- Job: stop a tall steel plate from tipping along a lathe bed, by bracing it to its foot plate.
- Datum: the corner where the foot's top meets the upright's face. The foot runs out 280 mm and the upright rises more than 500.
- A 12 mm fillet weld fills that corner along its whole length. It must be laid, and inspected, without a break.
- Moment to resist: 1.6 kN m, either way.
- Across the bed, there is room from 52 to 171 mm from the upright's rear edge; short of that lie the foot's hold-down screws, and beyond it the workpiece turns.
- A nut turned by a 300 mm spanner sits on the upright's face, 162 from its rear edge and 140 above the foot. Its stud stands 22 proud.
- Both neighbours are weldable structural steel.
- Needed: 25 a year. Coolant and chips fall on it.

A single profile, flame-cut from 50.8 mm S355 plate, needs no machining and welds to both neighbours.

It holds the upright from 201 to 428 mm above the foot, and stands on the foot from 62 to 190 mm out. The 62 × 201 notch between lets the torch run the corner weld straight through, and keeps the plate clear of the nut. The outer edge slopes in to 67 mm at the top, since the moment falls with height.

The notch makes the leg the weak place. At the notch's top corner it is 70 mm wide. If it took the whole moment alone, 1.6 kN m over 50.8 × 70²/6 = 41,500 mm³ gives 39 MPa, low for S355. The outer toe stands upright for 18 mm, which gives the foot's 18 mm fillet a square face to lie against.

The part in build123d (millimetres):

```python
"""Gusset, drawn lying on its side: from the datum corner, -X runs out along the foot, Y up the upright, and Z through the thickness."""

from build123d import *

GUSSET_T = 50.8
GUSSET_H = 428
GUSSET_W = 190
GUSSET_TOP = 67
NOTCH_W, NOTCH_H = 62, 201
GUSSET_WELD = 18


def gusset_outline():
    with BuildSketch() as outline:
        Polygon((-GUSSET_W, 0), (-NOTCH_W, 0), (-NOTCH_W, NOTCH_H), (0, NOTCH_H), (0, GUSSET_H),
                (-GUSSET_TOP, GUSSET_H), (-GUSSET_W, GUSSET_WELD), align=None)
    return outline.sketch


with BuildPart() as gusset:
    extrude(gusset_outline(), GUSSET_T)

result = gusset.part
```
